- Carries the pitch command from a servo to a helicopter's tail rotor, in push and pull.
- Datum: the servo's ball. The tail crank's ball lies 1,113 mm behind it, on a straight line.
- Two fixed guides, at 460 and 995 mm, have 5.8 mm holes.
- Each end takes a bought M2.5 x 16 stud, half of it in the rod, with a snap-on eye whose mouth is 14 mm from the ball's centre.
- Flight load: up to 22 N either way. Travel about 6 mm each way.
- Every gram here pulls the aircraft tail-heavy.
- 60 a year.

Push is the problem, over the 535 mm between the guides. Steel wire of 2.3 mm would buckle there at 9 N. An aluminium tube of 4 x 1 mm holds π² × 69,000 × 11.8 / 535² = 28 N, and weighs under 30 g.

That is only a little above the 22 N of flight, so I count it as a weak spot to be tested. A thicker tube would run out of room in the 5.8 mm guides, where this one has 0.9 mm all round.

The tube is sawn to 1,083 mm, which leaves 1 mm between its end and each eye. Its 2 mm bore is close to the core size of M2.5, so both ends are simply tapped in a jig, 9.5 mm deep for the 8 mm of stud. No end fittings are needed, but both studs go into the tube with thread locker. A loose tube couldn't leave them, since it would screw onto one as it left the other and meet an eye after 1 mm, but it would shake and wear the soft threads that the tail control hangs on.

The model, in build123d:

```python
"""Tail rod. z = 0 is the tube's front end, 15 mm behind the servo's ball, and +z runs aft to the tail crank."""

import math
from collections import namedtuple
from build123d import *

X, Y, Z = Vector(1, 0, 0), Vector(0, 1, 0), Vector(0, 0, 1)
SIDES = (-1, 1)  # right, then left
PITCH_OF = {2: 0.4, 2.5: 0.45, 3: 0.5, 4: 0.7, 5: 0.8, 6: 1, 8: 1.25, 10: 1.5}  # ISO 261 coarse
SUNK_HEAD = 6.7  # ISO 10642 M3
LEAD_IN = 0.3
TAP_DEPTH = 8
BALL_STAND = 5
EYE_L = 14
EYE_GRIP = 7
ROD_THREAD = 2.5
LEVER_T = 6
LEVER_PLAY = 0.1
BUSH_L = LEVER_T + 2 * LEVER_PLAY
PIVOT_BEARING = (3, 7, 3)
PIVOT_FLANGE = (8.1, 0.8)
PIVOT_SHIM = (3.05, 4.3, 0.5)
PIVOT_SEAT = PIVOT_BEARING[2] - PIVOT_FLANGE[1]
ARM_T = 2 * PIVOT_SEAT
ARM_STAND = PIVOT_SHIM[2] + PIVOT_FLANGE[1]
SERVO_HORN = 16.6
SERVO_BALL = SERVO_HORN + BALL_STAND
WHEEL_R = 14
ARM_R = 17
PLATE_T = 3
LOWER_Y = 52
UPPER_Y = 25
CARB_X = 63
CARB_Z = 480
CARB_FACE = -48
THROTTLE_AT, THROTTLE_R, THROTTLE_FACE, THROTTLE_SERVO = (122, 495), 17, -66, (240, 495)
SWASH_Z, SWASH_UPPER_R, SWASH_LOWER_R, SWASH_DROP, SWASH_ANGLES = 750, 25, 42, 10.5, (-60, 60, 180)
FRONT_SERVO, REAR_SERVO, CRANK_AT, CRANK_AFT, CRANK_DOWN = (133, 653), (-59, 690), (45, 690), 24, 20
HUB_Z = 853
GRIP_W = 30
PITCH_ARM_T = 5
MIXER_LONG, MIXER_SHORT = 18, 12.5
MIXER_FACE = GRIP_W / 2 + PITCH_ARM_T
MIXER_BALL_Y = MIXER_FACE + ARM_STAND + ARM_T + BALL_STAND
FLYBAR_Z = 820
SEESAW_W = 15
CONTROL_R = 25
WASHOUT_Z = 778
WASHOUT_LONG = 40
COLLECTIVE = 4
TEETER = 4
BOOM_Z = 642
TAIL_X = -1270
TAIL_ROD_D, TAIL_ROD_WALL, TAIL_STUD_L = 4, 1, 16
CASE_H = 33
SLIDER_Y = -31.5
TAIL_CRANK_X = TAIL_X + 22
BRACKET_T = 4
TAIL_CRANK_Z = BOOM_Z - CASE_H / 2 - BRACKET_T - LEVER_PLAY - LEVER_T
TAIL_ROD_Y, TAIL_ROD_Z = SERVO_BALL - UPPER_Y, TAIL_CRANK_Z - BALL_STAND
TAIL_SERVO = (-135, TAIL_ROD_Z - ARM_R)
SERVO_NAMES = ["right servo", "left servo", "rear servo", "tail servo", "throttle servo"]
Drilled = namedtuple("Drilled", "kind d at along depth through")


def tapped(d, at, along, depth=TAP_DEPTH, through=False):
    return Drilled("tap", d, Vector(at), Vector(along), depth, through)


def place(at, z=Z, x=None):
    return Plane(Vector(at), x_dir=x, z_dir=Vector(z)).location


def half_section(*corners, edge=LEAD_IN, sharp=0):
    """The section of a turned part from (diameter, z) corners, with its square outside corners broken, but for those on the diameter that stays sharp."""
    points = [Vector(d / 2, 0, z) for d, z in corners]
    ring = list(zip(points[-1:] + points, points, points[1:] + points[:1]))
    sense, outline = sum(p.cross(q).Y for _, p, q in ring), []
    for before, p, after in ring:
        a, b = (p - before).normalized(), (after - p).normalized()
        broken = edge and 2 * p.X not in (0, sharp) and abs(a.dot(b)) < 0.01 and a.cross(b).Y * sense > 0 and min((p - before).length, (after - p).length) > 2.9 * edge
        outline += [p - a * edge, p + b * edge] if broken else [p]
    return Face(Wire.make_polygon(outline))


def ring_section(bore, outside, length, edge=LEAD_IN):
    return half_section((bore, 0), (outside, 0), (outside, length), (bore, length), edge=edge)


def drill(holes):
    """Cuts a list of holes into the part in hand. Blind ones end in the drill's point."""
    cutters = []
    for kind, d, at, along, depth, through in holes:
        core = d - PITCH_OF[d] if kind == "tap" else d
        deep = depth + (3 * PITCH_OF[d] if kind == "tap" else 1 if kind == "ream" else 0)
        sink = {"seat": LEAD_IN, "sunk": (SUNK_HEAD - d) / 2}.get(kind)
        mouth = [(0, -0.5), (d + 2 * sink, -0.5), (d + 2 * sink, 0), (d, sink)] if sink else [(0, -0.05), (d, -0.05)]
        end = [(0, depth)] if through or kind == "seat" else [(core, depth)] * (core < d) + [(core, deep), (0, deep + 0.18 * core)]
        cutters.append(place(at, along) * Solid.revolve(half_section(*mouth, *[(d, depth)] * (end[0][0] != d), *end, edge=0), 360, Axis.Z))
    add(cutters, mode=Mode.SUBTRACT)


SPINDLE_AT = Vector(THROTTLE_AT[0] - CARB_X, THROTTLE_FACE - CARB_FACE, THROTTLE_AT[1] - CARB_Z)


def end_taps(length, d=3, depth=TAP_DEPTH):
    return [tapped(d, (0, 0, 0), Z, depth), tapped(d, (0, 0, length), -Z, depth)]


SWASH_FLANGE_R = SWASH_UPPER_R - BALL_STAND
SWASH_ARM_R = SWASH_LOWER_R - BALL_STAND
TAIL_CRANK_ARM = (0, TAIL_ROD_Y - SLIDER_Y)


def way(frame, direction):
    return (frame * Pos(direction)).position - frame.position


def cycle(frame, axis=Z):
    """The two places of a piece that a rotor has twice."""
    return [frame * Location((0, 0, 0), axis, 180 * k) for k in range(2)]


OUTER_Y, UPPER_OUT = LOWER_Y + PLATE_T, UPPER_Y + PLATE_T
CARB = Pos(CARB_X, CARB_FACE, CARB_Z)
SERVOS = [*(place((FRONT_SERVO[0], s * UPPER_OUT, FRONT_SERVO[1]), Y * s, -X) for s in SIDES), place((REAR_SERVO[0], UPPER_Y, REAR_SERVO[1]), -Y, X),
          place((TAIL_SERVO[0], -UPPER_Y, TAIL_SERVO[1]), Y, -X), place((THROTTLE_SERVO[0], -OUTER_Y, THROTTLE_SERVO[1]), -Y, X)]
HORNS = [place(s.position, way(s, Z), arm) for s, arm in zip(SERVOS, (Z, Z, X, Z, Z))]
BELLCRANKS = [place((CRANK_AT[0], s * (UPPER_OUT + BUSH_L / 2) + LEVER_T / 2, CRANK_AT[1]), -Y, X) for s in SIDES]
SWASH = Pos(0, 0, SWASH_Z)
WASHOUTS = cycle(Pos(0, 0, WASHOUT_Z))
ROTORS = cycle(Pos(0, 0, HUB_Z))
SEESAW = Pos(0, 0, FLYBAR_Z) * Rot(TEETER, 0, 0)
FLYBAR_ENDS = cycle(SEESAW)
SEESAW_LIFT = [s * MIXER_BALL_Y * math.sin(math.radians(TEETER)) / (MIXER_LONG + MIXER_SHORT) for s in SIDES]  # what the tilted flybar does to each mixer
GRIPS = [r * Rot(-COLLECTIVE - math.degrees(lift * MIXER_LONG / MIXER_BALL_Y), 0, 0) for r, lift in zip(ROTORS, SEESAW_LIFT)]
MIXER_PIVOTS = [g * place(Y * -MIXER_FACE, -Y, X) for g in GRIPS]
MIXERS = [p * Pos(0, 0, ARM_STAND) * Rot(0, 0, -math.degrees(lift)) for p, lift in zip(MIXER_PIVOTS, SEESAW_LIFT)]
TAIL_CRANK = Pos(TAIL_CRANK_X, SLIDER_Y, TAIL_CRANK_Z)
Stud = namedtuple("Stud", "body at")


def stud(body, frame, face, out):
    return Stud(body, frame * place(Vector(face) + out * BALL_STAND, out))


def swash_stud(k):
    out = X.rotate(Axis.Z, SWASH_ANGLES[k])
    return stud("lower swash ring", SWASH, out * SWASH_ARM_R - Z * SWASH_DROP, out)


def crank_stud(k, x, y):
    return stud(f"bellcrank {k + 1}", BELLCRANKS[k], (x, y, LEVER_T * (1 - k)), Z * -SIDES[k])


HORN_STUDS = [stud(name, horn, (WHEEL_R if k < 2 else ARM_R, 0, SERVO_HORN), Z) for k, (name, horn) in enumerate(zip(SERVO_NAMES, HORNS))]
LINKS = {  # each rod's copy, and the two balls that its eyes snap onto
    **{f"Servo rod-{k + 1}": (HORN_STUDS[k], crank_stud(k, 0, -CRANK_DOWN)) for k in range(2)},
    **{f"Swash rod-{k + 1}": (crank_stud(k, -CRANK_AFT, 0) if k < 2 else HORN_STUDS[2], swash_stud(k)) for k in range(3)},
    **{f"Pitch rod-{k + 1}": (stud("upper swash ring", cycle(SWASH)[k], Y * -SWASH_FLANGE_R, -Y), stud(f"mixer {k + 1}", MIXERS[k], (MIXER_LONG, 0, ARM_T), Z)) for k in range(2)},
    **{f"Mixer rod-{k + 1}": (stud("seesaw", FLYBAR_ENDS[k], (-SEESAW_W / 2, -MIXER_BALL_Y, 0), -X), stud(f"mixer {k + 1}", MIXERS[k], (-MIXER_SHORT, 0, ARM_T), Z)) for k in range(2)},
    **{f"Flybar rod-{k + 1}": (stud(f"washout arm {k + 1}", WASHOUTS[k], (-WASHOUT_LONG, BUSH_L / 2, 0), -Y), stud("flybar", FLYBAR_ENDS[k], (-CONTROL_R, BALL_STAND, 0), -Y)) for k in range(2)},
    "Tail rod-1": (HORN_STUDS[3], stud("tail bellcrank", TAIL_CRANK, (*TAIL_CRANK_ARM, 0), -Z)),
    "Throttle rod-1": (HORN_STUDS[4], stud("throttle", CARB, SPINDLE_AT + Z * THROTTLE_R, -Y))}


def rod_length(name):
    a, b = LINKS[name + "-1"]
    return round((b.at.position - a.at.position).length) - 2 * (EYE_L - EYE_GRIP)


TAIL_ROD_L = rod_length("Tail rod") - TAIL_STUD_L
TAIL_ROD_HOLES = end_taps(TAIL_ROD_L, ROD_THREAD, TAIL_STUD_L / 2 + 1.5)
d = TAIL_ROD_D
wall = TAIL_ROD_WALL
length = TAIL_ROD_L
holes = TAIL_ROD_HOLES

with BuildPart() as cut:
    revolve(ring_section(d - 2 * wall, d, length, edge=0), Axis.Z)
    if holes:
        drill(holes)

result = cut.part
```
